Dirty water is sucked at up to 15 kPa below atmosphere into this lift-out tank, which must hold 8 litres below z 570 (mm; x rearward, z from the floor). It stands between frames at y ±170 and behind a clean tank at x −21.5 that ends at z 606, on a plate at z 347.9 ahead of x 75; behind that, a shelf at z 346 has two spigots at x 105, y ±60, 33 mm thick, tapering to 29 at their tips and reaching z 378, for air in and out, each ringed by 4.5 mm foam to be squeezed to 3. Staff lower it by hand, up to 8 mm off line. Fittings for 35 mm pipe, their sleeves bored 34.2 mm at the pipe's end, push on inside above the water, a lid 165 × 326 mm with 42 mm corners, centred at x 60.5, seals at z 622, is latched under the edge and has a skirt down to z 603 that stands 0.6 mm inside the tank's mouth, and a level switch at x 50, y 164, z 570 reads through 12 mm; 2,000 a year.

Vacuum decides the inside. On a long wall it presses with 316 × 273 × 0.015 = 1,290 N. Unsupported, a 3 mm wall would see about 0.37 × 0.015 × (273/3)² = 46 MPa, beyond polypropylene's yield near 30. Two baffles up to z 520 tie the long walls together and cut the span to 120, which gives 12 MPa. Above the baffles the long walls lean on the lid's skirt, 83 mm higher.

The baffles stand in line with two standpipes that rise from the floor to z 608, above the water, and take the push-on fittings. At the bottom each pipe opens to a 46 mm bell over 14 mm of height, so it finds its spigot from 8 mm aside.

Everything draws one way, so the tank is one PP moulding. The walls taper 1°. A 5 mm rim carries the lid's seal and gives the latches an edge.

Small feet set the floor at z 349, where the foam is squeezed to 3. At the level switch, sensor to water is about 10 mm.

The model, in build123d:

```python
"""Recovery tank."""

import math
from build123d import *

WALL = 3
DRAFT = 1
SIDES = (-1, 1)                                    # left, right
THIN = 1.9
SHELF_Z = 346
HATCH_Z = SHELF_Z + THIN
DIRTY_X, DIRTY_L, DIRTY_W, DIRTY_R, DIRTY_RIM, DIRTY_TOP, SEAL_T = 60.5, 165, 326, 42, 5, 622, 3
SPRUE_X = 84                                       # the recovery tank's sprue lies behind the hatch, 2 clear of the shelf
PIPE_X = 105
PIPE_Y = 60
PIPE_BORE = 34
PIPE_TOP = 608
BELL_D = 46
BELL_H = 14
BAFFLE_TOP = 520


def slope(degrees):
    return math.tan(math.radians(degrees))


def pin(at, way, d, length, draft=0):
    """A round solid from a point along a direction, narrowing by its draft."""
    plane = Plane(origin=at, z_dir=way)
    return Solid.make_cone(d / 2, d / 2 - length * slope(draft), length, plane) if draft else Solid.make_cylinder(d / 2, length, plane)


def post(x, y, z0, z1, d, draft=0):
    return pin((x, y, z0), (0, 0, z1 - z0), d, abs(z1 - z0), draft)


def rounded(x, y, z, length, width, r):
    face = Face.make_rect(length, width)
    return Pos(x, y, z) * (face.fillet_2d(r, face.vertices()) if r else face).outer_wire()


def pad(x, y, z0, z1, length, width, r=0, draft=0):
    """A block from z0 to z1 with round corners, narrowing by its draft."""
    rim = lambda z, less: rounded(x, y, z, length - 2 * less, width - 2 * less, r and max(r - less, 0.2))
    if not draft:
        return Solid.extrude(Face(rim(z0, 0)), (0, 0, z1 - z0))
    return Solid.make_loft([rim(z0, 0), rim(z1, abs(z1 - z0) * slope(draft))], ruled=True)


def figure(points):
    """A flat face through (u, v) or (u, v, corner radius)."""
    face = Face(Wire.make_polygon([(p[0], p[1], 0) for p in points]))
    for p in points:
        if len(p) > 2 and p[2]:
            face = face.fillet_2d(p[2], [face.vertices().sort_by_distance((p[0], p[1], 0))[0]])
    return face


def turned(*points):
    """A half section (r, z), revolved about z."""
    return Solid.revolve(Plane.XZ * figure(points), 360, Axis.Z)


def cut(*solids):
    add(list(solids), mode=Mode.SUBTRACT)


def dirty_form(less):
    inset = DIRTY_RIM + less
    return pad(DIRTY_X, 0, DIRTY_TOP, SHELF_Z + SEAL_T + less, DIRTY_L - 2 * inset, DIRTY_W - 2 * inset, DIRTY_R - inset, DRAFT)


def standpipes(grow, over=0):
    """Left: the way in from the floor tool. Right: the way out to the fan. Both have a bell mouth."""
    floor, r = SHELF_Z + SEAL_T, PIPE_BORE / 2 + grow
    pipe = turned((0, floor), (BELL_D / 2 + grow, floor), (r + 0.1, floor + BELL_H), *((r - (z - floor) * slope(0.55), z) for z in (BAFFLE_TOP, PIPE_TOP + over)), (0, PIPE_TOP + over))
    return [Pos(PIPE_X, side * PIPE_Y) * pipe for side in SIDES]


def baffles():
    """In line with the standpipes; they hold the long walls apart against the vacuum."""
    return [pad(DIRTY_X, side * PIPE_Y, BAFFLE_TOP, SHELF_Z + SEAL_T, DIRTY_L, 1.5, 0, -0.52) & dirty_form(WALL / 3) for side in SIDES]


with BuildPart() as part:
    add([dirty_form(0), pad(DIRTY_X, 0, DIRTY_TOP - WALL, DIRTY_TOP, DIRTY_L, DIRTY_W, DIRTY_R)])
    add([pad(10, side * 100, SHELF_Z + SEAL_T, HATCH_Z, 2, 60, 0.6) for side in SIDES])  # feet
    add([post(x, 0, SHELF_Z + SEAL_T, HATCH_Z, 5, 2) for x in (DIRTY_X, SPRUE_X)])  # a third, and the stub of the sprue
    cut(dirty_form(WALL))
    add(standpipes(2.6) + baffles())
    cut(*standpipes(0, 1))

result = part.part
```
